- Floor of an open holster in which a machine's radio remote rests while nobody carries it.
- The remote weighs 2.5 kg. Its base is 170 × 180 mm with corners of radius 25, centred on the floor.
- Round it stands a rim of square steel tube, 203.2 mm outside, 4.76 mm wall, outer corner radius 9.5. The floor closes the rim's lower end.
- One side of the holster lies against an upright steel wall.
- Outdoors and underground: dripping water and stone sludge must not collect under the remote.
- Shocks while the machine crawls: allow three times the remote's weight.
- 12 a year.

The load is only about 75 N, so welding and water decide the shape. I cut the floor from 6.35 mm S355, the steel of the rim, and weld it to the rim and the wall. That thickness takes the weld without warping much.

Its outline repeats the tube's, 203.2 mm square with 9.5 mm corners, so nothing stands out to catch a sleeve.

Four 14 mm drains sit 82.5 mm from the middle each way. There the remote's rounded corners leave most of each hole open, and the holes still clear the tube's wall by 7 mm. A single hole in the middle would be covered by the remote.

The model, in build123d:

```python
"""Remote shelf."""

from build123d import *

T6 = 6.35


def grid(xs, ys):
    return [(x, y) for x in xs for y in ys]


def corners(length, width, x=0.0, y=0.0):
    return grid((x - length / 2, x + length / 2), (y - width / 2, y + width / 2))


HOLSTER = (203.2, 203.2, 4.76)


def discs(points, d, mode=Mode.ADD):
    with Locations(*points):
        Circle(d / 2, mode=mode)


def holes(points, d):
    discs(points, d, Mode.SUBTRACT)


with BuildPart() as part:
    with BuildSketch():
        RectangleRounded(*HOLSTER[:2], 2 * HOLSTER[2])
        holes(corners(165, 165), 14)  # drains
    extrude(amount=T6)

result = part.part
```
